- Purpose: one of two rails on which a generator slides into a cabinet from the front and then rests.
- Datum: cabinet's middle plane x = 0, front y = 0, top of the floor sheet z = 0.
- The generator's flat underside lies at z = 69.8. Its sides are at x = ±196, with screw heads out to 197.7. Screw heads under it reach out to x = ±170. Its rear face stops at y = 355.
- The floor has M4 threads at x = ±161, y = 50, 215 and 380.
- A stop bracket behind the generator needs an M4 thread at x = ±185, y = 369, level with the underside.
- Load: allow 100 N for the generator. Half-way in, 50 N rests on the first 100 mm of each rail.
- Dry; sliding contact a few times a year.
- 400 a year, left and right together.

A Z section does everything in one piece: a foot on the floor, a web, a ledge at 69.8 mm and a lip that guides the generator. It is laser cut from 1.5 mm galvanised sheet and folded, which needs no tools of its own and no paint that would scrape off.

The web stands at x = 172, so the ledge stays clear of the screw heads under the generator. The lip's inner face is at 199.5, which leaves 1.8 mm beside the screw heads on the sides. It stands 9 mm high.

With 50 N at the generator's edge, 23 mm from the web, the ledge bends with 1,150 N mm. Over 100 mm of length that is about 31 MPa.

The rail is 370 long. Three 4.5 mm holes in the foot match the floor. The ledge has a hole for a clinch nut near each end, although only the rear one is used. So the same piece, turned round, serves the other side.

The part in build123d (millimetres):

```python
"""Generator rail, drawn as the one at +x. Its origin lies on the floor at x = 172, y = 215 of the cabinet."""

from build123d import *

HANGING = (Align.CENTER, Align.CENTER, Align.MAX)


def grid(xs, ys):
    return [(x, y) for x in xs for y in ys]


CLEAR = {2.5: 2.9, 3: 3.4, 4: 4.5, 5: 5.5, 6: 6.6}  # ISO 273
CLINCH = {2.5: (4.2, 6.3, 1.5), 3: (4.2, 6.3, 1.5), 4: (5.4, 7.9, 2)}  # hole, body, high
FOOT_H = 15
TUBE = 22
SILL_Z = FOOT_H + TUBE
LOWER_H = 190
LOWER_Z = SILL_Z + LOWER_H / 2
SHEET = 1.2
PAN_DEPTH = 20
PLATE = 1.5  # decks, rails and generator case
CASE_H = 92
CASE_D = 335
RUNNER_X, RUNNER_Y, RUNNER_L, RUNNER_FOOT, RUNNER_LEDGE, RUNNER_LIP = 172, 215, 370, 20, 29, 9  # rails under the generator
RUNNER_H = LOWER_Z - CASE_H / 2 - FOOT_H - SHEET
RUNNER_FEET = grid((-11,), (-165, 0, 165))
STOP_X = 185
STOP_HOLE = 14


def spots(place, points, z=0):
    return [place * Pos(x, y, z) for x, y in points]


def holes(place, points, d, depth):
    """Holes that go in against the z of place."""
    with Locations(*spots(place, points)):
        Cylinder(d / 2, depth, align=HANGING, mode=Mode.SUBTRACT)


def folded(plane, points, t, length, r=None):
    """Sheet with square bends, its length centred on plane. The points follow one face; the metal lies to their left."""
    r = r or t
    path = [Vector(p) for p in points]
    ways = [(b - a).normalized() for a, b in zip(path, path[1:])]
    lefts = [Vector(-w.Y, w.X) * t for w in ways]
    back = [path[0] + lefts[0], *(p + a + b for p, a, b in zip(path[1:], lefts, lefts[1:])), path[-1] + lefts[-1]]
    with BuildSketch(plane) as section:
        Polygon(*path, *back[::-1], align=None)
        for k, (a, b) in enumerate(zip(ways, ways[1:]), 1):
            for corner, radius in zip((path[k], back[k]), (r + t, r) if a.cross(b).Z > 0 else (r, r + t)):
                fillet(section.vertices().sort_by_distance(corner)[0], radius)
    extrude(section.sketch, amount=length / 2, both=True)


stop = PAN_DEPTH + CASE_D + STOP_HOLE - RUNNER_Y
with BuildPart() as rail:
    folded(Plane.XZ, [(-RUNNER_FOOT, 0), (PLATE, 0), (PLATE, RUNNER_H - PLATE), (RUNNER_LEDGE, RUNNER_H - PLATE),
                      (RUNNER_LEDGE, RUNNER_H + RUNNER_LIP)], PLATE, RUNNER_L)
    holes(Pos(0, 0, PLATE), RUNNER_FEET, CLEAR[4], PLATE)
    holes(Pos(0, 0, RUNNER_H), grid((STOP_X - RUNNER_X,), (-stop, stop)), CLINCH[4][0], PLATE)

result = rail.part
```
